Every wheel inside a small robot's tracks is a pair of these discs, 17 mm apart between their inner faces, so 40,000 are needed a year. The wheel's axis runs 18.5 mm above the inside of the track, and guide horns 4.5 mm high pass between the discs. Three brass hexagon spacers, 4.7 mm across flats with M3 threads, join the pair on a radius of 8.3 mm. In the centre sits a flanged ball bearing, 8 mm outside and 3 mm wide, with its 9.2 x 0.6 mm flange against the disc's inner face. A washer outside must touch only the bearing. A wheel carries up to 27 N, indoors, in dust.

At 40,000 a year this should be a flat part that drops out of a press, so I make it from 2 mm aluminium 5052 in a progressive die. The running height fixes the diameter at 37 mm.

The sheet thickness also suits the bearing. Behind its flange 2.4 mm of ring remains, so it stands 0.4 mm proud of a 2 mm disc and the washer outside can't rub on the aluminium. A punched hole is too rough for a bearing seat, so the centre is reamed to 7.99 mm, a light press fit on 8 mm. The flange stops the bearing from pushing through.

Three 3.4 mm holes take the M3 screws. Between them, three curved slots lighten the disc. The rim stays a plain round edge, because the horns on the track do the guiding.

The part in CadQuery (millimetres):

```python
"""Wheel disc."""

from math import acos, atan2, cos, degrees, dist, radians, sin
import cadquery as cq

sheet = 2
m3_clear = 3.4
wheel_d = 37
wheel_bolt_r = 8.3
comma_wide, comma_narrow = (11.3, 38, 2.6), (13, 103, 1.5)  # ends of a slot: radius, angle, end radius
comma_outer_r, comma_inner_r = 13.6, 11
bearing_seat = 7.99


def polar(r, angle, centre=(0, 0)):
    return centre[0] + r * cos(radians(angle)), centre[1] + r * sin(radians(angle))


def heading(a, b):
    return degrees(atan2(b[1] - a[1], b[0] - a[0]))


def meet(a, ra, b, rb):
    """The point ra from a and rb from b, left of the line from a to b."""
    d = dist(a, b)
    return polar(ra, heading(a, b) + degrees(acos((ra ** 2 + d ** 2 - rb ** 2) / (2 * ra * d))), a)


def comma():
    """One slot of a wheel disc: a wide and a narrow end, joined by tangent arcs."""
    a, ra, b, rb = polar(*comma_wide[:2]), comma_wide[2], polar(*comma_narrow[:2]), comma_narrow[2]
    outer, inner = meet(a, comma_outer_r - ra, b, comma_outer_r - rb), meet(a, comma_inner_r + ra, b, comma_inner_r + rb)
    p, q = (polar(comma_outer_r, heading(outer, end), outer) for end in (a, b))
    s, r = (polar(comma_inner_r, heading(inner, end), inner) for end in (a, b))
    return (
        cq.Workplane("XY")
        .moveTo(*p)
        .threePointArc(polar(comma_outer_r, heading(p, q) - 90, outer), q)
        .threePointArc(polar(rb, heading(outer, b) + 90, b), r)
        .threePointArc(polar(comma_inner_r, heading(s, r) - 90, inner), s)
        .threePointArc(polar(ra, heading(outer, a) - 90, a), p)
        .close()
        .extrude(sheet)
    )


disc = (
    cq.Workplane("XY")
    .circle(wheel_d / 2)
    .extrude(sheet)
    .faces(">Z")
    .workplane()
    .hole(bearing_seat)
    .faces(">Z")
    .workplane(origin=(0, 0, sheet))
    .polarArray(wheel_bolt_r, 0, 360, 3)
    .hole(m3_clear)
)
slot = comma()
for angle in (0, 120, 240):
    disc = disc.cut(slot.rotate((0, 0, 0), (0, 0, 1), angle))

result = disc
```
